- Joins the upright inner tube of an RF line to a copper plate, and lets cooling water into that tube.
- Datum: the tube's axis and the plate's top face.
- Plate: 4 mm copper, flat, reachable from below, free to be drilled within 50 mm of the axis.
- Tube: copper, 28 outside, 25 inside. It may begin 40 to 60 mm above the plate.
- Water enters from one side through a brass hose tail: spigot 18.9 in diameter and 8 long, behind a 22 mm collar. The hose needs 15 mm between its axis and the plate.
- Water at 5 bar pushes the tube upward with 310 N.
- Current: up to 300 A at 400 kHz, estimated.
- The joint with the plate must come apart for service. 30 a year.

Current and water share this piece, so I make it of solid copper and keep the water away from the bolted joint.

A flange 84 mm across and 6 mm thick carries the current into the plate. Four 9 mm holes on a 46 mm square take M8 bolts, whose heads clear the boss by 6 mm.

The 40 mm boss is 70 mm high. Its top 20 mm is bored to 28.1 mm as a socket for the tube. Soldered, it offers 1,760 mm², so 310 N gives only 0.18 MPa. Below it a 20 mm water bore stops 18 mm above the plate: no seal is needed there.

The tail's 19 mm hole enters 30 mm above the plate and meets that bore. Because the boss is round, the spigot is held over 5.6 mm at its sides and 8 mm in the middle.

All round features are turned and bored from bar; only the bolt holes and the side inlet are drilled afterwards.

The part in build123d (millimetres):

```python
"""Conductor foot."""

from build123d import *

RIGHT = (1, 0, 0)
UP = (0, 0, 1)
DOWN = (0, 0, -1)
BOTH = (-1, 1)


def at(x, y, z, out=UP, along=None):
    """A place whose own z points out; on a wall its own y points up."""
    return Location(Plane((x, y, z), along or (RIGHT if out in (UP, DOWN) else Vector(UP).cross(Vector(out))), out))


def on(places, *offsets):
    """Each offset (a point or a place), taken from each of the places."""
    return [p * (o if isinstance(o, Location) else Pos(*o)) for p in places for o in offsets]


def own(places, spots):
    """The spots in the coordinates of a piece that stands at the first of the places."""
    return [places[0].inverse() * spot for spot in spots]


def corners(wide, high, z=0):
    return [(i * wide / 2, j * high / 2, z) for i in BOTH for j in BOTH]


CLEAR = {2.5: 2.9, 3: 3.4, 4: 4.5, 5: 5.5, 6: 6.6, 8: 9, 10: 11, 12: 13.5, 16: 17.5}  # ISO 273, medium
FRAME_Z0 = 40
FRAME_Z1 = 1740
POST = 60
BASE_TUBE = (POST, 140, 4)
BASE_TOP = FRAME_Z0 + BASE_TUBE[1]
LINE_X = 645
LINE_Y = 335
OSC_FLOOR_T = 10
OSC_DECK = BASE_TOP + OSC_FLOOR_T
SKIN_T = 2
ROOF_Z = FRAME_Z1 + SKIN_T
COIL_X, COIL_R, COIL_TURNS, COIL_TUBE, COIL_WALL, LEAD_L, COIL_TAIL = 320, 150, 6.5, 22, 1.5, 368, 50
TANK_POT_H = 360
PEDESTAL_H = 200
HOT_PLATE_SIZE = (400, 390, 4)
LUG_EYE = 30
COIL_PITCH = (TANK_POT_H + HOT_PLATE_SIZE[2]) / COIL_TURNS
PEDESTAL_Z = OSC_DECK + PEDESTAL_H
HOT_Z, COIL_Z = PEDESTAL_Z + TANK_POT_H + HOT_PLATE_SIZE[2], PEDESTAL_Z + LUG_EYE
LINE_FLANGE_SIZE = (280, 270, 4)
CONDUCTOR_D = 28
CONDUCTOR_FOOT_D, CONDUCTOR_FOOT_T, CONDUCTOR_FOOT_H, CONDUCTOR_BOSS_D, CONDUCTOR_SEAT = 84, 6, 70, 40, 50
PIPE_OFF = 100
PIPE_DROP = 110
LINE_FLANGE = [at(LINE_X, LINE_Y, ROOF_Z + LINE_FLANGE_SIZE[2])]
CONDUCTOR_FOOT = [at(LINE_X, LINE_Y, HOT_Z)]
CONDUCTOR_BOLTS = on(CONDUCTOR_FOOT, *corners(46, 46, CONDUCTOR_FOOT_T))
RETURN_PIPE = on(LINE_FLANGE, (0, PIPE_OFF, -PIPE_DROP))
SOCKET_BORE = CONDUCTOR_D + 0.1
FOOT_BORE_Z = LUG_EYE - 12
BRANCH_BORE = 20
COIL_ENDS = on([at(COIL_X, LINE_Y - s * COIL_R, COIL_Z + (s > 0) * COIL_TURNS * COIL_PITCH, RIGHT) for s in BOTH], (0, 0, LEAD_L + COIL_TAIL))
TUBE_TAILS = COIL_ENDS + on(CONDUCTOR_FOOT, at(CONDUCTOR_BOSS_D / 2, 0, LUG_EYE, RIGHT)) + on(RETURN_PIPE, at(0, 0, 0, DOWN))
STANDING, CUT = (Align.CENTER, Align.CENTER, Align.MIN), Mode.SUBTRACT


def rod(d, z0, z1, mode=Mode.ADD):
    with Locations((0, 0, z0)):
        Cylinder(d / 2, z1 - z0, align=STANDING, mode=mode)


def drill(spots, d, depth):
    """Holes that start at the spots and run along their -z."""
    if spots:
        with Locations(*spots):
            rod(d, -depth, 0, CUT)


with BuildPart() as foot:
    rod(CONDUCTOR_FOOT_D, 0, CONDUCTOR_FOOT_T)
    rod(CONDUCTOR_BOSS_D, 0, CONDUCTOR_FOOT_H)
    rod(SOCKET_BORE, CONDUCTOR_SEAT, CONDUCTOR_FOOT_H, CUT)
    rod(BRANCH_BORE, FOOT_BORE_Z, CONDUCTOR_SEAT, CUT)
    drill(own(CONDUCTOR_FOOT, TUBE_TAILS[2:3]), COIL_TUBE - 2 * COIL_WALL, CONDUCTOR_BOSS_D / 2)
    drill(own(CONDUCTOR_FOOT, CONDUCTOR_BOLTS), CLEAR[8], CONDUCTOR_FOOT_T)

result = foot.part
```
